- Fixed core of a robot's driven wheel, 160 a year, outdoors.
- z 0 is the wheel arm's outer face, on the wheel's axis, outward positive.
- Arm: 10 mm thick, 60 mm hole, six M6 bolts from behind on a 38 mm radius. 60 N·m passes here.
- Wheel bearing: 100 mm bore, z 13–26, fitted from the outer end; 720 N radial.
- Stator: 85 mm diameter, laminations z 51.5–83.5. Windings reach 5.5 mm further each way and leave a 2.2 mm rim bare.
- Brake: 82.8 mm flange with two flats 71.4 mm apart, one on the connector's side, seated at z 25, four M3 screws on a 38.4 mm radius.
- Rotor bearing: 28 mm outside, z 8–16, free to slide, with a 1.4 mm spring washer behind it.
- Motor cap: 85 mm pilot, seats at z 99, four M4 screws on a 46 mm radius.
- Cable connector: M16 x 1.5, 20 mm off axis, on the arm's side. Its leads must pass the brake.

Everything inside goes in from the outer end, so the bore only steps down: 85.05 mm for the stator, 82.8 for the brake, 70 behind it, and 28.02 for the rotor bearing. The first step is a 1.1 mm ledge, which stops the laminations on their bare rim, clear of the windings. A 0.025 mm gap round the stator takes adhesive.

I turn it from 6061-T6, which also leads the motor's heat to the arm. All bearing seats are cut in the first chucking, so that rotor and wheel share one axis.

Outside, the wheel bearing stops on a 106 mm flange and a circlip keeps it there. Beyond the groove the case is 99.6 mm, so the bearing slides on freely. The wall round the stator is 7.3 mm, enough for the cap's M4 threads.

A 20 mm bay milled into the brake's seat lets the leads through. At 60 N·m each arm bolt holds 60 / (6 x 0.038) = 263 N by friction.

CAD program (CadQuery, mm):

```python
"""Stator case. Here z = 0 is the wheel's middle plane, 79 mm outward of the arm's outer face; z points outward."""

import math
import cadquery as cq

PITCH = {2: 0.4, 2.5: 0.45, 3: 0.5, 4: 0.7, 5: 0.8, 6: 1, 8: 1.25, 10: 1.5, 12: 1.5, 16: 1.5}  # metric threads; M12 and M16 are the connectors' fine ones
LEAD_IN = 0.3
SLIP, TIGHT, BOND = 0.02, 0.01, 0.025  # on the radius: slip fit, press fit, glue line
TRACK = 466
RIM_HALF = 66
SWING_Y = 154
SWING_T = 10
MOTOR_PCR = 38
MOTOR_PILOT_R = 30
HUB_MOTOR = {"od": 85, "stack": 32, "length": 43, "gap": 63, "bore": 51, "rim": 2.2}
HUB_FOOT = SWING_Y - TRACK / 2
HUB_FLOOR = -63
HUB_STACK = -27.5
CASE_END = 20
CAP_PCR = 46
CASE_BORE_R, LEAD_ROOM_R, LEAD_BAY = 41.4, 35, (20, -31.3)  # the bay in the brake's seat, its diameter and x, lets the leads round the brake
BRAKE = {"d": 71, "z": -54, "height": 19, "flange": 3, "pcr": 38.4, "hub": 30, "bore": 15, "hub_z": (-47, -37)}
WAVE_WASHER_H = 1.4  # behind the rotor's inner bearing, which slides in its seat
BEARINGS = {"6803": (17, 26, 5), "6801": (12, 21, 5), "6001": (12, 28, 8), "6903": (17, 30, 7), "688": (8, 16, 5), "684": (4, 9, 4), "61820": (100, 125, 13)}
SLIDING_SEAT_6001 = BEARINGS["6001"][1] / 2 + TIGHT  # H7: the hub motor's rotor goes in with both its bearings on


def polar(r, angle, centre=(0, 0)):
    return centre[0] + r * math.cos(math.radians(angle)), centre[1] + r * math.sin(math.radians(angle))


def circle_of(r, count, start=0):
    return [polar(r, start + k * 360 / count) for k in range(count)]


def section(corners, edge=LEAD_IN):
    """Half section (radius, z) of a round piece, each outside corner broken for a lead-in."""
    turning = sum(a[0] * b[1] - b[0] * a[1] for a, b in zip(corners, corners[1:] + corners[:1]))
    points = []
    for k, here in enumerate(corners):
        p = cq.Vector(*here)
        back, on = cq.Vector(*corners[k - 1]) - p, cq.Vector(*corners[(k + 1) % len(corners)]) - p
        if edge and here[0] and on.cross(back).z * turning > 0 and abs(back.normalized().dot(on.normalized())) < 0.1 and min(back.Length, on.Length) > 2.2 * edge:
            points += [p + back.normalized() * edge, p + on.normalized() * edge]
        else:
            points.append(p)
    return cq.Workplane("XZ").polyline([(p.x, p.y) for p in points]).close()


def on_face(z, spots, up=True):
    """Places on the face at z, their own z pointing out of it."""
    return [cq.Location((x, y, z), (0 if up else 180, 0, 0)) for x, y in spots]


def bore_at(places, steps):
    """Tools for a hole of these (radius, depth) steps at each place."""
    corners = [(0, -steps[0][1]), *((r, -depth) for r, depth in steps)]
    if steps[-1][0]:
        corners.append((0, -steps[-1][1]))
    tool = section(corners, 0).revolve(360, (0, 0, 0), (0, 1, 0)).val()
    return cq.Workplane("XY").newObject([tool.moved(at) for at in places])


def holes(places, d, depth):
    return bore_at(places, [(d / 2, -0.5), (d / 2, depth)])


def tapped(places, d, depth):
    """Blind thread, the core hole two pitches deeper."""
    core = round(d - PITCH[d], 2)
    return bore_at(places, [(d / 2, -0.5), (d / 2, depth), (core / 2, depth), (core / 2, depth + 2 * PITCH[d]), (0, depth + 2 * PITCH[d] + 0.3 * core)])


CLIP_Z, MOTOR_BOLTS, CAP_SCREWS, CONNECTOR_AT = BEARINGS["61820"][2] - RIM_HALF, circle_of(MOTOR_PCR, 6, 30), circle_of(CAP_PCR, 4, 45), (-20, 0)
BRAKE_SCREWS = [polar(BRAKE["pcr"], angle) for angle in (60, 120, 240, 300)]  # between the motor's bolts
CASE_SECTION = [(0, HUB_FOOT - SWING_T), (MOTOR_PILOT_R - SLIP, HUB_FOOT - SWING_T), (MOTOR_PILOT_R - SLIP, HUB_FOOT), (53, HUB_FOOT), (53, -RIM_HALF), (50, -RIM_HALF), (50, CLIP_Z), (48.25, CLIP_Z), (48.25, CLIP_Z + 3.15),
                (49.8, CLIP_Z + 3.15), (49.8, CASE_END), (HUB_MOTOR["od"] / 2 + BOND, CASE_END), (HUB_MOTOR["od"] / 2 + BOND, HUB_STACK), (CASE_BORE_R, HUB_STACK), (CASE_BORE_R, BRAKE["z"]),
                (LEAD_ROOM_R, BRAKE["z"]), (LEAD_ROOM_R, HUB_FLOOR), (SLIDING_SEAT_6001, HUB_FLOOR),
                (SLIDING_SEAT_6001, HUB_FLOOR - 8 - WAVE_WASHER_H), (0, HUB_FLOOR - 8 - WAVE_WASHER_H)]

case = (
    section(CASE_SECTION)
    .revolve(360, (0, 0, 0), (0, 1, 0))
    .cut(tapped(on_face(HUB_FOOT, MOTOR_BOLTS, False), 6, 12))
    .cut(tapped(on_face(CASE_END, CAP_SCREWS), 4, 8))
    .cut(tapped(on_face(BRAKE["z"], BRAKE_SCREWS), 3, 6.5))
    .cut(holes(on_face(BRAKE["z"], [(LEAD_BAY[1], 0)]), LEAD_BAY[0], BRAKE["z"] - HUB_FLOOR))
    .cut(holes(on_face(HUB_FOOT - SWING_T, [CONNECTOR_AT], False), 9, HUB_FLOOR - HUB_FOOT + SWING_T + 1))
    .cut(tapped(on_face(HUB_FOOT - SWING_T, [CONNECTOR_AT], False), 16, 10.5))
)

result = case
```
